The back of a polypropylene wet bench takes all site connections and gives access to valves at x ±510, z 290 to 1,020, and to electrics at x -420 to 510, z 1,790 to 1,990, each behind a cover with M5 screws (mm, from the bench's middle and the floor). It fits between sides 1,180 apart, in a cabinet that stands on the steel frame at z 98, from z 60 to the roof at 2,050, against steel posts at x ±571 with 4.8 screws at z 240, 700, 1,160 and 1,620. Through it pass a 200 duct at (0, 1,205), 50 drains at (140, 200) and (470, 200), M16 unions at (-55, 240), (-5, 200), (-455, 200) and (160, 1,090), an M20 cable gland at (-500, 1,830) and a 22 main switch at (-500, 1,895), whose nut, 5 thick, must fit with the panel into 14; 20 a year, among dilute chemicals, with temperature swings of 10 K.

One routed sheet of 10 mm polypropylene, 1,180 x 1,990 mm, puts every connection in its place in one setting. It can be welded to the sides and roof, and it stands splashes of dilute chemicals.

The plastic grows more than the steel posts. The cabinet stands on the frame at z 98, so at the top screws, 1,522 mm higher, 10 K lifts the sheet by 1,522 x 0.00015 x 10 = 2.3 mm. It also spreads from its middle by 571 x 0.00015 x 10 = 0.9 mm, which makes 2.4 mm aslant. Holes of 7 mm would leave each 4.8 mm screw only 1.1 mm either way, 1.3 mm too little. All eight holes are therefore 10 mm, which leaves 2.6 mm. The screw heads alone would pass through them, so washers 20 mm wide go underneath.

Both openings have 10 mm corner radii. Their M5 holes are tapped in the sheet, 14 mm outside the edge, ten round the lower opening and eight round the upper. The lower opening sits between the drains and the air inlet, so its cover comes off with the pipes connected. The upper one stops short on the left to leave room for the main switch.

At the switch, 10 mm of sheet and a 5 mm nut would exceed the 14 mm available. A 40 mm recess from inside thins the sheet to 5 mm there, and a notch in the hole stops the switch turning.

The model, in OpenSCAD:

```openscad
// Rear panel, lying on its outer face: x as in the bench, y up the bench, origin at the panel's middle.

$fn = 96;

WALL = 10;  // polypropylene sheet
THIN = 5;  // sheet left at the main switch
HALF = 600;
INSIDE = HALF - WALL;
BASE = 60;  // skirt over the floor
TOP = BASE + 2000;
PIPE_HOLE = [[25, 25.4], [50, 50.8], [125, 126.4], [200, 202]];  // PP pipe is made to plus limits only, DIN 8077
TUBE = 38.1;
POST_X = [-INSIDE + TUBE / 2, 62.5, INSIDE - TUBE / 2];
TAPPING_CLEAR = 10;  // the play lets the sheet grow when warm; washers 20 wide go under the screw heads
REAR_SCREW_Z = [240, 700, 1160, 1620];
DRAIN = [50, 4.6];
DRAIN_Z = 200;
BASIN_DRAIN = [140, 570];
DUMP_DRAIN = [470, 820];
UNION_THREAD = 16;
DUCT = [200, 6];
DUCT_Z = 1205;
POWER_HOLE = 22.3;
CONTROL_RECESS = 40;
KEY_NOTCH = 4.2;
SERVICE_OPENING = [-510, 510, 290, 1020];
ELECTRIC_OPENING = [-420, 510, 1790, 1990];
COVER_LAP = 28;
MAIN_SWITCH_AT = [-500, 1895];
MAINS_GLAND_AT = [-500, 1830];
LINE_PITCH = 75;
LINE_X = [for (k = [0:6]) -455 + LINE_PITCH * k];  // nitrogen, first chemical, second chemical, water, spray, fill, holding
INLET_VALVE = [-135, 240];  // inside the bench; it shuts all the water off
INLETS = [
    [INLET_VALVE[0] + 80, INLET_VALVE[1]],  // water
    [LINE_X[6], DRAIN_Z],  // return
    [LINE_X[0], DRAIN_Z],  // nitrogen
    [160, 1090],  // air
];
REAR_PANEL = [-INSIDE, INSIDE, BASE, TOP - WALL];
eps = 0.01;

function middle(span) = [(span[0] + span[1]) / 2, (span[2] + span[3]) / 2];

function extent(span) = [span[1] - span[0], span[3] - span[2]];

function grown(span, by) = [span[0] - by, span[1] + by, span[2] - by, span[3] + by];

function cover_screws(opening, across, up) =
    let (s = grown(opening, COVER_LAP / 2), size = extent(s))
    [for (i = [0:across - 1], j = [0:up - 1])
        if (i == 0 || i == across - 1 || j == 0 || j == up - 1)
            [s[0] + size[0] * i / (across - 1), s[2] + size[1] * j / (up - 1)]];

// Moves a panel, drawn in the cabinet's coordinates, to lie about its own middle.
module own(span) {
    translate(-middle(span)) children();
}

module area(span, radius = 0) {
    translate(middle(span))
        if (radius > 0)
            offset(r = radius) offset(delta = -radius) square(extent(span), center = true);
        else
            square(extent(span), center = true);
}

module holes(places, d) {
    for (at = places) translate(at) circle(d = d);
}

// The pipe is located by one side of its hole, and the weld fills the rest.
module pipe_holes(places, d) {
    hole = lookup(d, PIPE_HOLE);
    holes([for (at = places) [at[0], at[1] + (hole - d) / 2 - 0.1]], hole);
}

REAR_SCREWS = [for (x = [POST_X[0], POST_X[2]], z = REAR_SCREW_Z) [x, z]];

module keyed_hole(at) {
    holes([at], POWER_HOLE);
    holes([[at[0], at[1] + POWER_HOLE / 2]], KEY_NOTCH);  // stops the barrel turning
}

module rear() {
    own(REAR_PANEL) difference() {
        linear_extrude(WALL) difference() {
            area(REAR_PANEL);
            area(SERVICE_OPENING, WALL);
            area(ELECTRIC_OPENING, WALL);
            holes(concat(cover_screws(SERVICE_OPENING, 4, 3), cover_screws(ELECTRIC_OPENING, 4, 2)), 5);
            holes(REAR_SCREWS, TAPPING_CLEAR);
            pipe_holes([[0, DUCT_Z]], DUCT[0], $fn = 240);
            pipe_holes([[BASIN_DRAIN[0], DRAIN_Z], [DUMP_DRAIN[0], DRAIN_Z]], DRAIN[0]);
            holes(INLETS, UNION_THREAD);
            holes([MAINS_GLAND_AT], 20);
            keyed_hole(MAIN_SWITCH_AT);
        }
        translate([MAIN_SWITCH_AT[0], MAIN_SWITCH_AT[1], THIN])
            cylinder(d = CONTROL_RECESS, h = WALL - THIN + eps);
    }
}

rear();
```
